Between the body and the screwed bonnet of a cold-water valve, a static joint has to stay tight at 10 bar and pass a 15 bar test. Both faces are flat turned brass: the body's rim runs from 38.6 to 48.5 mm diameter, and the bonnet's flange is 47 mm outside. A 38.2 mm register, 1 mm long, stands under the flange to centre the seal. The bonnet turns as it tightens and clamps with about 6.6 kN; no metal stop limits the squeeze. The joint is opened for service and may sit in a wet box for years. The yearly need is 20,000.

The flange rubs round on the seal while it clamps, which would drag soft rubber out of place. Hard red fibre sheet, a dense cellulose card, stands the rubbing and swells slightly when wet. It is cut on a steel-rule die, so the part is a plain flat ring.

The bore is 38.2 mm, snug on the register, which holds the ring central while the bonnet is lowered. The outside is 46.5 mm, just inside the flange's edge. That leaves a web of 4.15 mm, wide enough to cut cleanly.

The ring bears on 528 mm² of the rim, so 6.6 kN gives about 12 MPa. At 15 bar the water takes off at most 2.5 kN, and more than 7 MPa remains. The sheet is 0.8 mm thick, thinner than the register is long, so the register still enters the body's counterbore.

The part in CadQuery (millimetres):

```python
"""Gasket."""

import cadquery as cq

GASKET_D, GASKET_T = 46.5, 0.8
REGISTER_D = 38.2
outer = GASKET_D
bore = REGISTER_D
height = GASKET_T

result = cq.Workplane("XY").circle(outer / 2).circle(bore / 2).extrude(height)
```
